This body carries the fingers and pistons of a small air gripper and hangs it from a robot. Radii are from its upright axis, heights from its underside, in mm.

1. Three fingers, 120° apart and 4.2 thick, swing on 2 m6 × 14 dowels lying crosswise at radius 8.7, height 8.5. Shut, each heel stops on an upright face at radius 6.2.
2. Three 8.42 pistons slide radially at height 19. Their backs stop at radius 1.5, their fronts reach 10.3, and their seals travel between 2.8 and 6.7.
3. Springs, 3.7 outside, lie radially at height 3.2, inner ends at radius 1.3.
4. An M5 fitting on top feeds all pistons, 8 bar at most.
5. It clamps in a 10.5 hole, bracket 3 to 8 thick, by an M10 × 1 nut 4.5 thick.
6. A 4 mm round switch lies crosswise between two fingers, radius 8.4, height 25.6.
7. Each dowel pulls outward with up to 114 N.
8. 1,200 a year.

Three fingers and a switch between two of them call for flats at 60°, so I start from hexagon bar in 6061-T6, 21 mm across. The faces then lie 10.5 mm from the axis and just cover the pistons at full stroke. The stem is turned; bores, slots and groove are milled.

The 8.5 mm bores meet near the axis, so one 4.2 mm passage from the port feeds all three. The seal needs unbroken wall out to radius 6.7. The 4.3 mm slot therefore stops at radius 8 under the bore, with a shallow scallop at its edges, and deepens to 6.2 only below height 13.5.

The pin holes are reamed 1.99 mm for a press fit. Outside them 0.8 mm of wall is left; with 57 N on each cheek it shears at 57 / (2 × 0.8 × 4) = 9 MPa. A 2.6 mm counterbore guides the setting punch. The switch groove is 4.1 mm round behind a 3.2 mm mouth, which holds the switch in. The 16 mm stem takes the thickest bracket and the nut.

CAD program (FreeCAD, mm):

```python
"""Body."""

import math
import FreeCAD as App
import Part
from FreeCAD import Vector

BODY_AF = 21
BODY_H = 31
CORNER_BREAK = 0.25
SHOULDER_D = 23.2                   # a turned chamfer takes off the corners outside this circle
FOOT_CHAMFER = 0.5
JAW_ANGLES = (330, 90, 210)
STEM_D = 10
STEM_H = 16
STEM_CHAMFER = 0.6
NECK_D, NECK_H, NECK_FILLET = 9.3, 2.5, 0.4
PORT_D = 5
PORT_DEPTH = 6
PORT_MOUTH_D = 5.4
PASSAGE_D, PASSAGE_Z = 4.2, 21.7    # the tap drill runs on into all three bores
DRILL_POINT = 140
LEAD, LEAD_ANGLE = 0.3, 30          # length and slope of the lead-ins at bores and pockets
BORE_D, BORE_Z = 8.5, 19            # H8
BORE_FLOOR = 1.5                    # the piston's home stop
BORE_DRILL_D, BORE_UNREAMED = 8.3, 0.5
RELIEF_D, RELIEF_DROP = 8, 0.55     # a shallow scallop sinks the slot's edges below the path of the seal
RELIEF_R = 7.9                      # behind the slot a cone leads the seal from the scallop into the unbroken cylinder
SLOT_W, SLOT_CHAMFER = 4.3, 0.3
SLOT_FLOOR = 6.2                    # the finger's closed stop
SILL_R, SILL_Z, SILL_FILLET = 8, 13.5, 1.5      # under the bore the slot is shallower, and stays out of the cylinder
PIVOT_R, PIVOT_Z = 8.7, 8.5
POCKET_D, POCKET_FLOOR = 3.9, 1.3   # guides the spring over two thirds of its length
GROOVE_D, GROOVE_MOUTH = 4.1, 3.2   # C-slot for a 4 mm round magnetic cylinder switch
GROOVE_Z, GROOVE_INSET = 25.6, 2.1
PIN_D = 2
PIN_HOLE_D = PIN_D - 0.01           # +0.01/0, kept free of anodising: a light press fit of 0.002 to 0.018
SPOT_D, SPOT_Y = 2.6, 6.3           # a counterbore, square to the pin, pilots the setting punch; its floor lies this far from the slot's middle
SPOT_POINT = 118                    # the coned floor leads the pin in and stops the punch
OPEN_ANGLE = 1.5                    # at rest the jaws lean this far out
SWING = 13
SEAT_X, SPRING_DROP = 0.6, 5.3      # the middle of the spring's seat, which is square to the spring at half swing


def swung(x, z, angle):
    """Radius and height in the body of the finger's point (x, z), with the jaw turned inward from upright by angle."""
    c, s = math.cos(math.radians(angle)), math.sin(math.radians(angle))
    return PIVOT_R + x * c + z * s, PIVOT_Z + z * c - x * s


FACE_R = BODY_AF / 2
CORNER_R = FACE_R / math.cos(math.radians(30))
TOP_Z = BODY_H + STEM_H
LEAD_SLOPE = math.tan(math.radians(LEAD_ANGLE))
LEAD_FLARE = LEAD * LEAD_SLOPE
SPOT_CONE = (SPOT_D - PIN_HOLE_D) / 2 / math.tan(math.radians(SPOT_POINT / 2))
REAMED_R = BORE_FLOOR + BORE_UNREAMED
SEAT_ANGLE = SWING / 2 - OPEN_ANGLE
SPRING_Z = swung(SEAT_X, -SPRING_DROP, SEAT_ANGLE)[1]

ORIGIN = Vector(0, 0, 0)
X, Y, Z = Vector(1, 0, 0), Vector(0, 1, 0), Vector(0, 0, 1)


def outline(points):
    """The flat face inside a closed polygon."""
    return Part.Face(Part.makePolygon(points + points[:1]))


def turned(*points):
    """A profile of radii and heights, turned about the body's axis."""
    return outline([Vector(r, 0, z) for r, z in points]).revolve(ORIGIN, Z, 360)


def level(z, *points):
    """A level face, z high."""
    return outline([Vector(x, y, z) for x, y in points])


corners = [Vector(CORNER_R * math.cos(math.radians(a)), CORNER_R * math.sin(math.radians(a)), 0) for a in range(0, 360, 60)]
hexagon = []
for a, b in zip(corners, corners[1:] + corners[:1]):
    step = (b - a) * (CORNER_BREAK / CORNER_R)
    hexagon += [a + step, b - step]
body = outline(hexagon).extrude(Vector(0, 0, BODY_H))
body = body.makeChamfer(FOOT_CHAMFER, [e for e in body.Edges if e.CenterOfMass.z < 0.01])
body = body.cut(turned((SHOULDER_D / 2, BODY_H), (SHOULDER_D / 2 + 1, BODY_H - 1), (SHOULDER_D / 2 + 1, BODY_H))).removeSplitter()

# Threaded stem on a plain neck
rise = (STEM_D - NECK_D) / 2
bulge = NECK_FILLET * (1 - math.cos(math.radians(45)))
stem = Part.makePolygon([Vector(r, 0, z) for r, z in (
    (NECK_D / 2, BODY_H + NECK_FILLET), (NECK_D / 2, BODY_H + NECK_H),
    (STEM_D / 2, BODY_H + NECK_H + rise), (STEM_D / 2, TOP_Z - STEM_CHAMFER), (STEM_D / 2 - STEM_CHAMFER, TOP_Z), (0, TOP_Z),
    (0, BODY_H - 1), (STEM_D, BODY_H - 1), (STEM_D, BODY_H), (NECK_D / 2 + NECK_FILLET, BODY_H))])
neck_fillet = Part.Arc(Vector(NECK_D / 2 + NECK_FILLET, 0, BODY_H),
                       Vector(NECK_D / 2 + bulge, 0, BODY_H + bulge),
                       Vector(NECK_D / 2, 0, BODY_H + NECK_FILLET)).toShape()
stem = Part.Face(Part.Wire(stem.Edges + [neck_fillet])).revolve(ORIGIN, Z, 360)
body = body.fuse(stem).removeSplitter()

# Air port and passage
point = PASSAGE_D / 2 / math.tan(math.radians(DRILL_POINT / 2))
port = turned((0, PASSAGE_Z - point), (PASSAGE_D / 2, PASSAGE_Z), (PASSAGE_D / 2, TOP_Z - PORT_DEPTH), (PORT_D / 2, TOP_Z - PORT_DEPTH),
              (PORT_D / 2, TOP_Z - (PORT_MOUTH_D - PORT_D) / 2), (PORT_MOUTH_D / 2, TOP_Z), (0, TOP_Z))
body = body.cut(port).removeSplitter()

# The cuts for one jaw are drawn toward +X, then turned to each jaw's angle

# Cylinder bore, with a lead-in at its mouth and a scallop along the slot
bore = level(BORE_Z, (BORE_FLOOR, 0), (FACE_R, 0), (FACE_R, BORE_D / 2 + LEAD_FLARE), (FACE_R - LEAD, BORE_D / 2),
             (REAMED_R, BORE_D / 2), (REAMED_R, BORE_DRILL_D / 2), (BORE_FLOOR, BORE_DRILL_D / 2))
bore = bore.revolve(Vector(0, 0, BORE_Z), X, 360)
relief = level(BORE_Z - RELIEF_DROP, (RELIEF_R - 1, 0), (FACE_R, 0), (FACE_R, RELIEF_D / 2), (RELIEF_R, RELIEF_D / 2),
               (RELIEF_R - 1, RELIEF_D / 2 - LEAD_SLOPE))
relief = relief.revolve(Vector(0, 0, BORE_Z - RELIEF_DROP), X, 360)

# Finger slot with chamfered edges, deeper below the sill
slot = level(0, (SILL_R, -SLOT_W / 2), (FACE_R - SLOT_CHAMFER, -SLOT_W / 2), (FACE_R, -SLOT_W / 2 - SLOT_CHAMFER),
             (FACE_R, SLOT_W / 2 + SLOT_CHAMFER), (FACE_R - SLOT_CHAMFER, SLOT_W / 2), (SILL_R, SLOT_W / 2))
slot = slot.extrude(Vector(0, 0, BORE_Z))
deep_slot = Part.makeBox(FACE_R, SLOT_W, BODY_H, Vector(SLOT_FLOOR, -SLOT_W / 2, SILL_Z - BODY_H))
deep_slot = deep_slot.makeFillet(SILL_FILLET, [e for e in deep_slot.Edges
                                               if e.CenterOfMass.z > SILL_Z - 0.01 and abs(e.CenterOfMass.y) > SLOT_W / 4])

# Spring pocket
pocket = level(SPRING_Z, (POCKET_FLOOR, 0), (SLOT_FLOOR, 0), (SLOT_FLOOR, POCKET_D / 2 + LEAD_FLARE),
               (SLOT_FLOOR - LEAD, POCKET_D / 2), (POCKET_FLOOR, POCKET_D / 2))
pocket = pocket.revolve(Vector(0, 0, SPRING_Z), X, 360)

# Pin hole, counterbored where the pin goes in; it is driven out from the other end
pin_hole = level(PIVOT_Z, (PIVOT_R, -FACE_R), (PIVOT_R + PIN_HOLE_D / 2, -FACE_R), (PIVOT_R + PIN_HOLE_D / 2, SPOT_Y - SPOT_CONE),
                 (PIVOT_R + SPOT_D / 2, SPOT_Y), (PIVOT_R + SPOT_D / 2, FACE_R), (PIVOT_R, FACE_R))
pin_hole = pin_hole.revolve(Vector(PIVOT_R, 0, PIVOT_Z), Y, 360)

for angle in JAW_ANGLES:
    for tool in (bore, relief, slot, deep_slot, pocket, pin_hole):
        body = body.cut(tool.rotated(ORIGIN, Z, angle)).removeSplitter()

# Switch groove across the front face
groove_y = GROOVE_INSET - FACE_R
groove = Part.makeCylinder(GROOVE_D / 2, 2 * CORNER_R, Vector(-CORNER_R, groove_y, GROOVE_Z), X)
groove = groove.fuse(Part.makeBox(2 * CORNER_R, GROOVE_D, GROOVE_MOUTH,
                                  Vector(-CORNER_R, groove_y - GROOVE_D, GROOVE_Z - GROOVE_MOUTH / 2)))
body = body.cut(groove).removeSplitter()

result = body
Part.show(result)
```
